When the deck of our demolition machine slews, its two front corners swing out past the tracks and meet whatever stands there. We want a sacrificial guard on each.

A corner is a folded sheet, 8 thick and 200 high, with a square bend of 20 outside radius. Its top edge is level with the deck. The left and right corners are mirror images, but both run on flat for more than 800 mm from the bend each way. The guard is fixed to the sheet's outside and may hang a little below its lower edge, but mustn't stand above the deck.

Expect scrapes and blunt knocks from brick and steel, with heat and grit. 40 a year, and one part number, please.

Equal legs make one part do for both corners: it fits either of them, and either way up.

It is a 10 mm S235 plate, laser-cut, folded once and welded on. That is thicker than the 8 mm sheet behind it, and a mild steel dents rather than cracks, and welds easily when a worn guard is replaced.

The fold's inside radius is 20, the same as the corner's outside, so the guard lies flat on both faces and a knock goes straight into the sheet. Each leg covers 375 of its face, which spreads a blow well away from the bend.

The guard is 200 high. Set 15 below the deck's top, it leaves a ledge for the upper weld and hangs 15 below the sheet, where it shields the lower edge. It needs no holes.

CAD program (CadQuery, mm):

```python
"""Corner guard."""

import cadquery as cq

SKIRT_T = 8
CORNER_GUARD = (375, 10)
CORNER_GUARD_Z = (1030, 1230)


def make_corner_guard():
    """Folded round a front corner of the deck's sheet, whose outside faces lie on x = 0 and y = 0.

    Its lower edge is on z = 0, 215 below the deck's top. CORNER_GUARD_Z gives heights above the ground, where the deck's top is at 1245.
    """
    leg, t = CORNER_GUARD
    r = 12 + SKIRT_T
    return (
        cq.Workplane("XY")
        .moveTo(-t, leg)
        .lineTo(-t, r)
        .tangentArcPoint((r + t, -r - t))
        .lineTo(leg, -t)
        .lineTo(leg, 0)
        .lineTo(r, 0)
        .tangentArcPoint((-r, r))
        .lineTo(0, leg)
        .close()
        .extrude(CORNER_GUARD_Z[1] - CORNER_GUARD_Z[0])
    )


result = make_corner_guard()
```
